Two discs, half a turn apart, share the torque of a reducer. Please design one that serves in both places; that makes 6,000 a year.

Measured from the axis of the reducer, forty fixed pins of 13 mm stand on a 290 mm circle. Three cranks at 78.75 mm radius swing the disc by 2.75 mm, and 40 crank turns must give one turn of output, counted from the output carrier, which takes the cranks round with it. The cranks' rollers run directly in the disc, on a 70 mm circle. Midway between cranks, at 85 mm radius, 68 mm posts pass through.

The room for both discs is 50 mm long. At its ends, 66 mm washers, centred on the cranks, may stand 0.3 mm into it.

Each disc takes 6,125 Nm when the robot starts, and about 45 kN at each crank. It runs in gear oil at up to 60 °C; total backlash of the joint is one arc minute.

Forty pins and 40 to one call for 39 lobes. Their phase is set a quarter pitch off the crank line, so the same disc turned over runs half a turn behind, and one part number serves both places.

Rollers and pins both run on the disc itself. That calls for a hard skin on a tough core: 16MnCr5, forged, milled and carburised. Crank bores and lobes are then ground in one holding, since an error between them becomes backlash.

At 24.85 mm thick, two discs leave three gaps of 0.1 mm. Windows of 76 mm clear the posts by 1.25 mm in orbit. The web between window and crank bore is then 9 mm, the thinnest place.

A swinging bore edge would overlap the washer by 0.75 mm. Its 1.25 mm chamfer clears a washer that stands proud. Six 8.5 mm holes let oil through. The lobes are cut for a pin circle 0.04 mm smaller in radius, then set 0.026 mm back out to keep the flanks close. With 0.003 mm of play, that leaves 0.017 mm for oil at tip and root.

The part in CadQuery (millimetres):

```python
"""Cycloid disc."""

import math
import cadquery as cq

PINS, PIN_CIRCLE, GROOVE_D = 40, 290, 13
PIN_D = GROOVE_D - 0.004  # the nominal grade: pins are ground in steps of 0.002, and their grade sets the play of each housing and pair of discs
LOBES = PINS - 1
THROW = 2.75  # eccentricity
FLANK_PLAY = 0.003  # where the flank drives; with pins, rollers, splines and gears the output as drawn has 0.9 minutes of backlash
LOBE_RELIEF = 0.04  # the lobes are cut for a pin circle of so much less radius, which leaves oil room at tip and root
CRANKS = 3
MODULE = 1.5
PINION_TEETH = 20
PLANET_TEETH = 85
CRANK_R = MODULE * (PINION_TEETH + PLANET_TEETH) / 2
DISC_BORE = 70
EDGE = 0.5  # broken edge
ROOM_W = 50
POST_R = 85
DISC_PLAY = 0.1
DISC_T = (ROOM_W - 3 * DISC_PLAY) / 2
CENTRE_D, WINDOW_D = 60, 76
BORE_LEAD = 1.25  # on a disc's crank bores; clears the crank washers where a wide tapered bearing sets them into the discs' room
OIL_HOLES, OIL_HOLE_PCD, OIL_HOLE_D = 6, 230, 8.5
LOBE_PHASE = 90 / LOBES  # a quarter pitch, so that the same disc turned over runs half a turn behind
LOBE_STEPS = (0, 0.025, 0.06, 0.11, 0.19, 0.31, 0.43, 0.57, 0.69, 0.81, 0.89, 0.94, 0.975, 1)  # where a lobe's arcs meet, to lie within 0.002 of the cycloid


def polar(r, angle):
    return r * math.cos(math.radians(angle)), r * math.sin(math.radians(angle))


def ring_of(d, count, start=0):
    return [polar(d / 2, start + 360 * k / count) for k in range(count)]


CRANK_AT = ring_of(2 * CRANK_R, CRANKS)
POST_AT = ring_of(2 * POST_R, CRANKS, 180 / CRANKS)
OIL_HOLE_AT = ring_of(OIL_HOLE_PCD, OIL_HOLES, 180 / OIL_HOLES)


def lobe_point(t):
    """The disc's flank at t lobes from the first root: the path of a pin's centre, less the pin and its play."""
    a, r = 2 * math.pi * t / LOBES, PIN_CIRCLE / 2 - LOBE_RELIEF
    x, y = r * math.cos(a) - THROW * math.cos(PINS * a), r * math.sin(a) - THROW * math.sin(PINS * a)
    nx, ny = r * math.cos(a) - THROW * PINS * math.cos(PINS * a), r * math.sin(a) - THROW * PINS * math.sin(PINS * a)
    relief_on_flank = LOBE_RELIEF * math.sqrt(1 - (THROW * PINS / r) ** 2)
    back = (PIN_D / 2 + FLANK_PLAY - relief_on_flank) / math.hypot(nx, ny)
    x, y = x - back * nx, y - back * ny
    return polar(math.hypot(x, y), math.degrees(math.atan2(y, x)) + LOBE_PHASE)


def lobe_arcs(steps):
    """The flank as a chain of arcs (start, middle, end), which meet at these shares of each lobe."""
    return [[lobe_point(k + t) for t in (a, (a + b) / 2, b)] for k in range(LOBES) for a, b in zip(steps, steps[1:])]


def make_cycloid_disc():
    # 39 lobes, ground after hardening in one holding with the crank bores; z = 0 is the middle plane,
    # and the origin is the disc's own centre, which runs 2.75 off the reducer's axis
    flank = cq.Wire.assembleEdges(
        [cq.Edge.makeThreePointArc(*(cq.Vector(*p) for p in arc)) for arc in lobe_arcs(LOBE_STEPS)]
    )
    disc = cq.Workplane("XY").add(flank).toPending().extrude(DISC_T).translate((0, 0, -DISC_T / 2))
    for places, d, size in (
        ([(0, 0)], CENTRE_D, EDGE),
        (POST_AT, WINDOW_D, EDGE),
        (CRANK_AT, DISC_BORE, BORE_LEAD),
    ):
        disc = disc.faces(">Z").workplane(origin=(0, 0, 0)).pushPoints(places).hole(d)
        disc = (
            disc.edges("%CIRCLE")
            .filter(lambda e: e.IsClosed() and abs(e.radius() - d / 2) < 0.01)
            .chamfer(size)
        )
    return disc.faces(">Z").workplane(origin=(0, 0, 0)).pushPoints(OIL_HOLE_AT).hole(OIL_HOLE_D)


result = make_cycloid_disc()
```
